Design the fitting that joins a wire tether to the brim of a soft plastic dust cover. Distances are inward from the brim's edge.

- Brim: 3.7 mm thick, flat on both sides. The cover's wall begins at 11.4 mm below it, its mouth at 13.5 mm above.
- Rivet: 2.5 mm, semi-tubular, 7 mm long, at 5.1 mm; it needs 1.7 mm of its length for rolling over.
- Tether: a loop of wire rope, at most 1.6 mm thick, that must swing freely outside the edge.
- Up to 20 mm of room beyond the edge.
- Pull: 10 N, in any direction.
- Handled with gloves; no sharp corners.
- Rain, fuel splash, −54 to +71 °C.
- Quantity: 2,000 a year.

A folded strap gives the rope an eye outside the brim, clamps the brim from both sides and spreads the load over the soft plastic. It is 304 stainless, 0.8 mm thick and 7.9 wide, laser cut, folded and tumbled.

Two legs of 0.8 and the 3.7 mm brim make a grip of 5.3 mm, which leaves the rivet its 1.7 mm. The legs end 9.9 mm in from the edge, short of the cover's wall, with rounded corners. The 2.8 mm holes leave 2.5 mm of metal on each side; at 10 N straight out one leg alone sees 10 / (5.1 × 0.8) = 2.5 MPa. Pulled up or down, both legs bend over the 13.2 mm from the rivet to the inside of the fold: 6 × 10 × 13.2 / (2 × 5.1 × 0.8²) = 121 MPa at the holes, still below the 205 MPa at which annealed 304 yields.

Outside the edge the fold forms an eye about 8 mm long for the rope. Its inside radius is 1.3 mm, more than the sheet's thickness, so it bends without cracking. The rope runs along the fold and turns over the strap's side edges, which the tumbling rounds so that they don't cut it. The lower leg slants out from the fold until the legs lie flat on the brim.

The model, in FreeCAD:

```python
"""Cover tab. x = 0 is the cover's axis, with the brim's edge at x = -64.7; the brim's upper face is at z = -17.5."""

from math import cos, radians, sin
import FreeCAD as App
import Part
from FreeCAD import Vector

BRIM_Z = -17.5
BRIM_T = 3.7
STRAP_T, STRAP_W, STRAP_CORNER, STRAP_FROM = 0.8, 7.9, 1, 54.8
FOLD_AT, FOLD_R, STRAP_SLANT = 71.5, 1.3, 12
RIVET_AT = 59.6
RIVET_HOLE = 2.8


def strap_path(radius):
    """The cover tab's line at a fold radius: top leg, fold, slant, and the leg under the brim."""
    slant = radians(STRAP_SLANT)
    run = (BRIM_T - 2 * FOLD_R) / sin(slant)
    fold = Vector(-FOLD_AT, -STRAP_W / 2, BRIM_Z - FOLD_R)
    bend = fold + Vector(run * cos(slant), 0, -run * sin(slant))

    def below(centre, angle):
        return centre + Vector(-radius * sin(angle), 0, -radius * cos(angle))

    top = fold + Vector(0, 0, radius)
    bottom = below(bend, 0)
    return [
        Part.makeLine(Vector(-STRAP_FROM, top.y, top.z), top),
        Part.Arc(top, fold + Vector(-radius, 0, 0), below(fold, slant)).toShape(),
        Part.makeLine(below(fold, slant), below(bend, slant)),
        Part.Arc(below(bend, slant), below(bend, slant / 2), bottom).toShape(),
        Part.makeLine(bottom, Vector(-STRAP_FROM, bottom.y, bottom.z)),
    ]


outer = strap_path(FOLD_R + STRAP_T)
inner = strap_path(FOLD_R)
top_end = Part.makeLine(inner[0].Vertexes[0].Point, outer[0].Vertexes[0].Point)
bottom_end = Part.makeLine(outer[-1].Vertexes[-1].Point, inner[-1].Vertexes[-1].Point)
outline = Part.Wire(outer + [bottom_end] + inner[::-1] + [top_end])
strap = Part.Face(outline).extrude(Vector(0, STRAP_W, 0))

# the upright edges at the ends of both legs
corners = [
    edge
    for edge in strap.Edges
    if all(abs(v.X + STRAP_FROM) < 1e-6 for v in edge.Vertexes)
    and abs(edge.Vertexes[0].Y - edge.Vertexes[-1].Y) < 1e-6
]
strap = strap.makeFillet(STRAP_CORNER, corners)

rivet_hole = Part.makeCylinder(
    RIVET_HOLE / 2,
    4 * (BRIM_T + STRAP_T),
    Vector(-RIVET_AT, 0, BRIM_Z - 2 * (BRIM_T + STRAP_T)),
)

result = strap.cut(rivet_hole)
Part.show(result)
```
